Crossbar under a tray in a service robot's frame. Distances along it count from its middle.

- It spans 327 mm between two posts that already stand, and is lowered between them from above.
- At each end a bought corner bracket sits below it, with a 5.8 mm tongue and an M5 screw, 12.5 mm from the post, into a slide-in nut for a 6 mm slot.
- Two arms, 20 mm square, butt against its front face at 106 mm to either side. Their ends are tapped M5, and they must be screwed on from the other face.
- Side plates with a 20.3 mm wide notch sit down over it, just outside the arms.
- A hand on the tray's corner gives 290 N down at one side plate, 46 mm from the post.
- 40 a year; caretakers should be able to replace it with hand tools.

The bracket's tongue, its slide-in nut and the 20.3 mm notches all fit stock 20 mm profile with 6 mm slots, so the bar is a sawn length of it, in aluminium. A tube would need welded or riveted fittings, which a caretaker can't replace.

I saw it to 326.6 mm. The missing 0.4 mm lets it slide down between two fixed posts, and the brackets take up the rest.

Two 5.5 mm holes run straight through from rear to front at 106 mm. An M5 screw through each pulls an arm's end against the front face, and its head sits on a large washer across the slot at the rear.

The hand's load bends the bar with 290 x 281 / 327 x 46 = 11.5 N m. The profile's section modulus is about 700 mm³, so the stress is some 16 MPa, a small part of what the alloy stands.

CAD program (OpenSCAD, mm):

```openscad
// Tray bar.

$fn = 96;

CLEAR = 5.5;  // M5, ISO 273, medium
PROFILE = 20;
SLOT = 6.2;
LIP = 1.6;
CAVITY = 11;
PROFILE_CORE = 7.8;
WEB = 1.5;
PROFILE_BORE = 4.2;
PROFILE_R = 1.5;
HALF = PROFILE / 2;
FAR_SPAN = 327;
BAR_PLAY = 0.4;
TRAY_ARM_X = 106;
eps = 0.01;

module profile_section() {
    floor_x = PROFILE_CORE / 2;
    lip = HALF - LIP;
    skew = WEB / sqrt(2);
    half = [
        [HALF + eps, SLOT / 2],
        [lip, SLOT / 2],
        [lip, CAVITY / 2],
        [CAVITY / 2 + skew, CAVITY / 2],
        [floor_x, floor_x - skew]
    ];

    difference() {
        offset(r = PROFILE_R)
            square(PROFILE - 2 * PROFILE_R, center = true);
        for (a = [0 : 90 : 270])
            rotate(a)
                polygon(concat(half, [for (i = [len(half) - 1 : -1 : 0]) [half[i][0], -half[i][1]]]));
        circle(d = PROFILE_BORE);
    }
}

span = FAR_SPAN;
holes = [TRAY_ARM_X, -TRAY_ARM_X];

difference() {
    rotate([90, 0, 90])
        linear_extrude(height = span - BAR_PLAY, center = true)
            profile_section();
    for (x = holes)
        translate([x, 0, 0])
            rotate([90, 0, 0])
                cylinder(d = CLEAR, h = PROFILE + 2 * eps, center = true);
}
```
